Please design the panel that closes the rear of a robot's base and carries all its plugs. Measure from the centre of the opening, u sideways and v up. The opening is 208 × 188 mm. Six M6 threads sit at (±108, ±102) and (0, ±108). A foam frame round the opening seals against the panel. The casting's face runs from v = −119 to 118 and narrows to about 244 mm wide at its top.

It carries a size 24B bulkhead connector (cut-out 112 × 35, flange 140 × 43, four M4 screws on 130 × 32), sockets with M20 × 1.5 and M16 × 1.5 necks, and an air fitting with an M22 × 1 neck. Their hexagons are 25, 21 and 27 across flats. Inside hangs a 180 × 80 circuit board on six M3 standoffs at (±85, ±35) and (0, ±35) from its own centre. Three M5 earth screws are needed too. Plugs are pushed and pulled by hand, say 100 N. The hall is dusty and gets wiped down. 400 a year.

Everything that reaches inside has to fit the 208 × 188 opening, so I split it: the board above, centred at v = 46, and the sockets below. The power connector sits at (−28, −30), with the two signal sockets and the air fitting to one side and beneath it.

I use 5 mm aluminium 5052 sheet, laser-cut to 240 × 230, which stays on the casting's face all round. The thickness is chosen for the threads. An M20 × 1.5 neck gets three turns and an M4 screw seven, so every fitting screws straight into the panel and nobody has to hold nuts inside the box. It also keeps the panel stiff between its six screws while plugs are pulled.

The six fixing holes are 6.6 mm clearance. Three tapped M5 holes low on the panel take the earth leads. The panel is powder coated against wiping, so the earth screws need serrated washers that bite through to metal.

CAD program (build123d, mm):

```python
"""Connector panel.

x is u, to the right as seen from inside the base, and y is v, both from the centre of the opening.
z points into the base and counts from the robot's upright axis, so the casting's face is at z = -310 and the panel's outside at -315.
"""

import math
from collections import namedtuple
from build123d import *

Seat = namedtuple("Seat", "name on d top floor cored lead", defaults=[0, 0])  # a round face or recess, milled from top to floor; lead: length of its 30 degree lead-in
Land = namedtuple("Land", "name on box top floor")  # an oblong face, with the 25 radius that the face mill leaves
Holes = namedtuple("Holes", "name on spots d top floor kind", defaults=["drilled"])  # drilled, reamed, flat, or one of THREADED
Slots = namedtuple("Slots", "name on spots d top floor travel angle")
Track = namedtuple("Track", "name on sector top floor")  # a curved recess
CENTRE = [(0, 0)]
THREADED = {"tapped": None, "fine": 1, "gland": 1.5}  # pitch, unless coarse


def upright(x=0, y=0):
    """An axis along z."""
    return Plane((x, y, 0), x_dir=(1, 0, 0), z_dir=(0, 0, 1))


def polar(r, angle):
    return r * math.cos(math.radians(angle)), r * math.sin(math.radians(angle))


def swung(points, angle):
    """An outline turned about the origin."""
    return [(*tuple(Vector(*p[:2]).rotate(Axis.Z, angle))[:2], *p[2:]) for p in points]


def corners(u, v):
    return [(u, v), (-u, v), (-u, -v), (u, -v)]


def oblong(u0, u1, v0, v1, r=0):
    return [(u0, v0, r), (u1, v0, r), (u1, v1, r), (u0, v1, r)]


def curved(sector):
    """The outline of a sector."""
    inside, outside, start, end, r = sector
    steps = math.ceil((end - start) / 100)
    half = (end - start) / steps / 2
    outer, inner = [[(*polar(radius / math.cos(math.radians(half)), start + half * (2 * k + 1)), radius) for k in range(steps)] for radius in (outside, inside)]
    return [*swung([(inside, -r, r), (outside, -r, r)], start), *outer, *swung([(outside, r, r), (inside, r, r)], end), *inner[::-1]]


LEAD_SLOPE = math.tan(math.radians(30))
BOX_BACK = -310
PANEL_SPOTS = [*corners(108, 102), (0, 108), (0, -108)]
PANEL, PANEL_THICK = oblong(-120, 120, -115, 115, 10), 5
PANEL_FACE = BOX_BACK - PANEL_THICK
POWER_SOCKET_AT = (-28, -30)
POWER_WINDOW = (112, 35)
POWER_SOCKET_SPOTS = corners(65, 16)
PANEL_SOCKETS = {"Data socket": ((76, -24), 20, "gland"), "Gripper socket": ((78, -64), 16, "gland"), "Air inlet": ((36, -73), 22, "fine")}  # place, thread: M20 x 1.5, M16 x 1.5, M22 x 1
EARTH_SPOTS = {place: (u, -76) for place, u in (("supply", -88), ("column", -68), ("arm", -28))}
BOARD_UP = 46
BOARD_SPOTS = [*corners(85, 35), (0, 35), (0, -35)]
PANEL_CUTS = [
    Holes("power socket screws", upright(*POWER_SOCKET_AT), POWER_SOCKET_SPOTS, 4, PANEL_FACE, BOX_BACK + 2, "tapped"),
    Holes("board standoffs", upright(0, BOARD_UP), BOARD_SPOTS, 3, PANEL_FACE, BOX_BACK + 2, "tapped"),
    Holes("earth screws", upright(), list(EARTH_SPOTS.values()), 5, PANEL_FACE, BOX_BACK + 2, "tapped"),
    *[Holes(name.lower(), upright(*at), CENTRE, d, PANEL_FACE, BOX_BACK + 3, kind) for name, (at, d, kind) in PANEL_SOCKETS.items()],
]
CUT = Mode.SUBTRACT


def rounded(points):
    """Each corner (u, v) or (u, v, radius) of a closed outline as (start, middle, end, radius); left turns count positive."""
    out = []
    for before, corner, after in zip(points[-1:] + points[:-1], points, points[1:] + points[:1]):
        p, r = Vector(*corner[:2]), corner[2] if len(corner) > 2 else 0
        if not r:
            out.append((p, p, p, 0))
            continue
        a, b = (Vector(*before[:2]) - p).normalized(), (Vector(*after[:2]) - p).normalized()
        half = math.acos(a.dot(b)) / 2
        run, middle = r / math.tan(half), p + (a + b).normalized() * (r / math.sin(half) - r)
        out.append((p + a * run, middle, p + b * run, math.copysign(r, b.cross(a).Z)))
    return out


def outline(points):
    """The sketch inside a closed outline of lines and corner arcs."""
    bends, edges = rounded(list(points)), []
    for (start, middle, end, r), following in zip(bends, bends[1:] + bends[:1]):
        if r:
            edges.append(Edge.make_three_point_arc(start, middle, end))
        if (following[0] - end).length > 1e-5:
            edges.append(Edge.make_line(end, following[0]))
    face = Face(Wire(edges))
    return face if face.normal_at().Z > 0 else -face


def slab(points, start, end, on=Plane.XY, mode=Mode.ADD, taper=0):
    """Extrudes an outline along an axis."""
    extrude(on.offset(start) * outline(points), amount=end - start, taper=taper, mode=mode)


def rod(d, start, end, on=Plane.XY, spots=CENTRE, mode=Mode.ADD):
    """Extrudes a circle at each spot."""
    extrude([on.offset(start) * Pos(u, v) * Face(Wire.make_circle(d / 2)) for u, v in spots], amount=end - start, mode=mode)


def bore(d, start, end, on=Plane.XY, spots=CENTRE):
    rod(d, start, end, on, spots, CUT)


def turned(profile, on=Plane.XY, mode=Mode.ADD, arc=360):
    """Revolves an outline of (diameter, length) or (diameter, length, radius) about an axis."""
    section = Plane(on.origin, x_dir=on.x_dir, z_dir=-on.y_dir) * outline([(p[0] / 2, *p[1:]) for p in profile])
    revolve(section, Axis(on.origin, on.z_dir), arc, mode=mode)


PITCH = {3: 0.5, 4: 0.7, 5: 0.8, 6: 1, 8: 1.25, 10: 1.5, 12: 1.75, 16: 2}
TAP_DRILL = {3: 2.5, 4: 3.3, 5: 4.2, 6: 5, 8: 6.8, 10: 8.5, 12: 10.2, 16: 14}


def thread_of(holes):
    """Pitch, tap drill, and where the drill's full diameter ends."""
    fine = THREADED[holes.kind]
    pitch, drill = (fine, holes.d - fine) if fine else (PITCH[holes.d], TAP_DRILL[holes.d])
    return pitch, drill, holes.floor + math.copysign(2.5 * pitch, holes.floor - holes.top)


def machine(cuts):
    """Cuts a piece's seats, slots and holes."""
    for cut in cuts:
        if isinstance(cut, Slots):
            slot = outline(oblong(-(cut.travel + cut.d) / 2, (cut.travel + cut.d) / 2, -cut.d / 2, cut.d / 2, cut.d / 2))
            extrude([cut.on.offset(cut.top) * Pos(u, v) * Rot(0, 0, cut.angle) * slot for u, v in cut.spots], amount=cut.floor - cut.top, mode=CUT)
        elif isinstance(cut, Land):
            slab(oblong(*cut.box, 25), cut.top, cut.floor, cut.on, CUT)
        elif isinstance(cut, Track):
            slab(curved(cut.sector), cut.top, cut.floor, cut.on, CUT)
        elif isinstance(cut, Holes):
            bore(cut.d, cut.top, cut.floor, cut.on, cut.spots)
            if cut.kind in THREADED:
                _, drill, end = thread_of(cut)
                bore(drill, cut.floor, end, cut.on, cut.spots)
        elif isinstance(cut, Seat) and cut.lead:
            mouth = [(cut.d + 2 * cut.lead * LEAD_SLOPE, cut.top), (cut.d, cut.top + math.copysign(cut.lead, cut.floor - cut.top))]
            turned([(0, cut.top), *mouth, (cut.d, cut.floor), (0, cut.floor)], cut.on, CUT)
        else:
            bore(cut.d, cut.top, cut.floor, cut.on)


def flat_piece(points, start, end, cuts, windows=()):
    with BuildPart() as plate:
        slab(points, start, end)
        for window in windows:
            slab(window, start, end, mode=CUT)
        machine(cuts)
    return plate.part


def centred(at, wide, high, r):
    return oblong(at[0] - wide / 2, at[0] + wide / 2, at[1] - high / 2, at[1] + high / 2, r)


with BuildPart() as panel:
    add(flat_piece(PANEL, PANEL_FACE, BOX_BACK, PANEL_CUTS, [centred(POWER_SOCKET_AT, *POWER_WINDOW, 3)]))
    bore(6.6, PANEL_FACE, BOX_BACK, spots=PANEL_SPOTS)

result = panel.part
```
